- Insulates the wires in one stator slot from the iron of a 400 V motor.
- Datum: motor axis. The slot runs from radius 19.6 to 29 mm, 4.9 mm wide at the inner end and 9.95 mm at the floor, with straight flanks and 1 mm corners. The tooth tips' rounding ends at radius 19.8.
- The core is 74.9 mm long with sharp stamped edges.
- 146 turns of 0.425 mm wire are drawn in through the slot's mouth, then soaked in resin.
- A separate piece closes the mouth, inside this one.
- Insulation class F; winding about 130 °C.
- Twelve per motor, 72,000 a year.

Every tenth of a millimetre here is lost to copper, so the liner is thin film, 0.25 mm. It is polyester faced with aramid paper for class F. It is cut flat on a steel-rule die and folded hot, which suits 72,000 a year without a mould.

The fold follows the slot: a floor with 1 mm outside corners and two straight legs. The legs end at radius 19.8, where the tooth tips' rounding ends, so they cover the whole flank and leave the mouth free for the wire.

It is 80 mm long on a 74.9 mm core. The 2.55 mm standing out at each end keeps the wires off the sharp edge of the stack and lengthens the path from copper to iron.

The part in build123d (millimetres):

```python
"""Slot liner."""

from functools import cache
from math import cos, radians, sin, tan
from build123d import *

LAMINATIONS, LAMINATION_T = 214, 0.35
STACK_L = LAMINATIONS * LAMINATION_T
SLOTS = 12
TOOTH_W = 5.4
SLOT_TOP = 19.6
SLOT_FLOOR = 29
SLOT_R = 1
SLOT_ANGLE = 360 / SLOTS
LINER_T, LINER_OUT = 0.25, 2.5
LINER_LIP = SLOT_TOP + 0.2  # where the tooth tip's fillet ends
LINER_L = round(STACK_L + 2 * LINER_OUT)


def slope(angle):
    return tan(radians(angle))


def outline(points, plane=Plane.XY):
    """A closed sketch through points; a third number rounds that corner."""
    flat = [p[:2] for p in points]
    if sum(a[0] * b[1] - a[1] * b[0] for a, b in zip(flat, flat[1:] + flat[:1])) < 0:
        flat.reverse()
    with BuildSketch(plane) as sketch:
        Polygon(*flat, align=None)
        for x, y, r in (p for p in points if len(p) == 3):
            fillet(sketch.vertices().sort_by_distance((x, y, 0))[0], r)
    return sketch.sketch


def flank(u, inset=0.0):
    """Half the width of a slot at u from the axis, inset from the tooth."""
    return u * slope(SLOT_ANGLE / 2) - (TOOTH_W / 2 + inset) / cos(radians(SLOT_ANGLE / 2))


def liner_outline():
    floor, inner_lip = SLOT_FLOOR - LINER_T, LINER_LIP + LINER_T * sin(radians(SLOT_ANGLE / 2))
    side = [(floor, flank(floor, LINER_T), SLOT_R - LINER_T), (inner_lip, flank(inner_lip, LINER_T)), (LINER_LIP, flank(LINER_LIP)), (SLOT_FLOOR, flank(SLOT_FLOOR), SLOT_R)]
    return outline(side + [(p[0], -p[1], *p[2:]) for p in reversed(side)])


@cache
def make_liner():
    """Polyester film, folded to the slot."""
    with BuildPart() as liner:
        extrude(liner_outline(), LINER_L / 2, both=True)
    return liner.part


result = make_liner()
```
